The rudder of a drone is worked by a servo well ahead of it. This part links the two and runs outside the fuselage.

- Pin centres at servo arm and rudder horn: 232.4 mm apart.
- At each end sits a nylon clevis with an M2 thread, which runs from 9 to 18 mm from its pin. A jam nut 1.6 mm thick locks it. The length must be adjustable at assembly.
- A stiffening tube, 184 mm long with a 2.1 mm bore, is glued over the middle.
- Force: 20 N push or pull when the servo stalls.
- Outdoors; it may get damp and is handled at every packing.
- 300 a year.

M2 clevises call for 2 mm wire. I choose stainless 304, which resists damp and is soft enough to thread.

The wire is cut to 210.4 mm, so each end stops 11 mm from its pin. That puts 7 mm of thread into the clevis. Each end is threaded for 12 mm, which leaves 5 mm for the jam nut and for adjustment.

Pushing is the critical load. Alone, a straight 2 mm steel wire buckles at about π² x 193,000 x 0.785 / 232.4² = 28 N, only 1.4 times the 20 N. A slight bend from handling would use that up, so the wire relies on the glued tube for its stiffness. It stays plain and straight between the threads, so that the tube slides on from one end.

The part in FreeCAD (millimetres):

```python
"""Rudder rod."""

import math
import FreeCAD as App
import Part
from FreeCAD import Vector

HORN_R = 20
ARM_R = 15
ROD_D = 2
ROD_FROM = 11


def rod_length(servo_x, servo_z):
    return math.hypot(servo_x, servo_z - ARM_R + HORN_R)


servo_x, servo_z = 232, -18

rod = Part.makeCylinder(
    ROD_D / 2,  # M2 at both ends
    rod_length(servo_x, servo_z) - 2 * ROD_FROM,
    Vector(ROD_FROM, 0, 0),
    Vector(1, 0, 0),
)

result = rod
Part.show(result)
```
